A hand knob on top of a robotic mower sets the cutting height by turning a shaft in the sealed housing below. 50,000 a year, outdoors.

All heights from the dial face, on the knob's axis:
- The console's bore is Ø16.25 mm and ends 10 mm below the dial. An O-ring, 16 × 1.5 mm, sits at its top.
- The shaft is Ø8 mm and ends 15 mm below. A Ø2.5 × 16 mm cross pin, a slotted spring pin whose free ends can open to Ø2.9 mm, goes through it 22 mm below.
- Console and knob lift off the shaft together, and must find it again blind.
- Two spring balls stand 1 mm out of the dial, 17.5 mm either side of the axis. They should click 15 times in 280°.
- Scale marks begin 25 mm from the axis and stay visible.
- A trim ring (bore Ø42, 4 mm high) and a cap (spigot Ø35.8, 3 mm long) are bonded on.
- Hand torque up to 1 N m.

The knob has to stay with the console yet let go of the shaft, so the drive is a slot rather than a screw. The slot in the stem's end has to drop over the cross pin, whose free ends can open to 2.9 mm. It is 3.2 mm wide at its mouth, and its draft leaves 3.06 mm at the pin. A mouth of 2.8 mm would leave only 2.66 mm there, 0.24 mm too little, and the slot might jam. At 1 N m each side of the pin presses with about 1,000 / (2 × 6.0) = 83 N. The stem's bore opens from Ø8.1 to Ø9.6 at its mouth and leads the shaft in.

A 2 mm pin through the stem, just under the console's boss, keeps the knob from lifting out. Its hole is drilled.

Fifteen stops over 280° are 20° apart. Dimples run all round the underside at that pitch, so both balls click together. The grip is Ø42 with 36 fine ribs. Its Ø46 foot carries the ring and leaves the scale clear.

A plain round foot wouldn't point to the scale, and the set height couldn't be read. So the foot has a nib 2 mm wide, at right angles to the slot. It reaches 24.5 mm from the axis, 0.5 mm short of the marks. The slot also fits the pin half a turn out. So when the console is put on, turn the knob to the shaft's end stop: the nib must stand on the last mark. If it doesn't, lift the console and turn the knob half round.

It is moulded in ASA for the sun, as a cup with a 3 mm floor that the cap closes.

The model, in FreeCAD:

```python
"""Knob. It stays on the console: the slot in its stem drops over the shaft's pin as the console is put on. The dial face lies at z = 301."""

import math
import FreeCAD as App
import Part
from FreeCAD import Vector

KNOB_D = 42
DIAL_Z = 301
KNOB_TOP = 320
KNOB_SWING, DETENTS, DETENT_R = 140, 15, 17.5
KNOB_STEM_D, KNOB_STEM_Z, KNOB_BOSS_Z = 16, 275, 291
KNOB_PIN_Z = 279
KEEPER_Z = KNOB_BOSS_Z - 1.1


def lean(height, draft):
    return abs(height) * math.tan(math.radians(draft))


def oblong(u0, u1, v0, v1, z):
    return Part.makePolygon([Vector(u0, v0, z), Vector(u1, v0, z), Vector(u1, v1, z), Vector(u0, v1, z), Vector(u0, v0, z)])


def polar(r, count, start=0):
    return [(r * math.cos(a), r * math.sin(a)) for a in (math.radians(start + 360 * k / count) for k in range(count))]


def block(u0, u1, v0, v1, z0, z1, draft):
    """The outline at z0, drawn to z1; it leans in by the draft."""
    d = lean(z1 - z0, draft)
    return Part.makeLoft([oblong(u0, u1, v0, v1, z0), oblong(u0 + d, u1 - d, v0 + d, v1 - d, z1)], True, True)


def turned(profile):
    """A body of revolution, from corners (r, z)."""
    points = [Vector(u, 0, v) for u, v in profile]
    face = Part.Face(Part.makePolygon(points + points[:1]))
    return face.revolve(Vector(0, 0, 0), Vector(0, 0, 1), 360)


def peg(u, v, z0, z1, d, draft=0.7):
    """A boss: d across at its tip z1, and wider by the draft at its root z0."""
    return Part.makeCone(d / 2 + lean(z1 - z0, draft), d / 2, z1 - z0, Vector(u, v, z0))


drilled = True

z, r, stem = DIAL_Z + 0.3, KNOB_D / 2, KNOB_STEM_D / 2
knob = turned([(4.8, KNOB_STEM_Z), (stem - 0.6, KNOB_STEM_Z), (stem - 0.24, KNOB_STEM_Z + 0.5), (stem, z), (r + 2, z), (r + 1.9, z + 3.5), (r - 0.5, z + 3.5), (r - 0.8, KNOB_TOP - 2),
               (r - 3, KNOB_TOP - 2), (r - 3.3, z + 3), (0, z + 3), (0, z), (4.05, z), (4.29, KNOB_STEM_Z + 0.8)])
ribs = [peg(x, y, z + 3.5, KNOB_TOP - 2.5, 1.6) for x, y in polar(r - 0.9, 36)]
knob = knob.multiFuse(ribs).removeSplitter()
nib = block(-1, 1, r + 1, r + 3.5, z, z + 3, 1)  # nib that points to the scale
knob = knob.fuse(nib).removeSplitter()
slot = block(-9, 9, -1.6, 1.6, KNOB_STEM_Z, KNOB_PIN_Z + 2.5, 1)  # slot, which clears the pin's sprung ends
knob = knob.cut(slot)
for x, y in polar(DETENT_R, round(180 * (DETENTS - 1) / KNOB_SWING), 90):
    knob = knob.cut(Part.makeCone(1.55, 0.45, 0.8, Vector(x, y, z)))
if drilled:
    knob = knob.cut(Part.makeCylinder(1, 18, Vector(-9, 0, KEEPER_Z), Vector(1, 0, 0)))

result = knob
Part.show(result)
```
